A small circuit board in a micro servo lies loose under a ledge and must be pressed up against it, without rattling, through the vibration of a model helicopter. Between the board's underside and the film on the floor below there is 1.3 mm. With x along the servo from its middle, the lead is soldered to the board at x = 8.2 mm, over a width of 3.6 mm, and wants support there; a rubber flange begins at x = 9.7, and the film ends in a half round of 4.7 mm radius about x = 5.4. One goes into each of 10,000 servos a year.

The gap varies with the board and two shells, so the piece that fills it has to be soft. Foam 1.8 mm thick is squeezed to 1.3, by 28%, and still presses if the gap opens by a tenth or two.

The pad is 3 x 5 mm and sits centred at x = 7.9, right under the lead's solder joints, where a tug on the lead would otherwise bend the board. It ends at x = 9.4, clear of the rubber flange.

At that end the film is already rounding off. A square corner would lie 4.72 mm from the film's centre and hang just over its edge, so the corners are rounded by 0.5 mm.

It is die cut from self-adhesive sheet and stuck to the film, so it stays with the cover when the servo is opened.

The model, in build123d:

```python
"""Foam pad. At its free thickness.

The origin is the middle of the face that is stuck to the film, at x = 7.9 in the servo; z points up to the board.
"""

from build123d import *

FOAM_L = 3
FOAM_W = 5
FOAM_T = 1.8
FOAM_R = 0.5

with BuildPart() as pad:
    with BuildSketch():
        RectangleRounded(FOAM_L, FOAM_W, FOAM_R)
    extrude(amount=FOAM_T)

result = pad.part
```
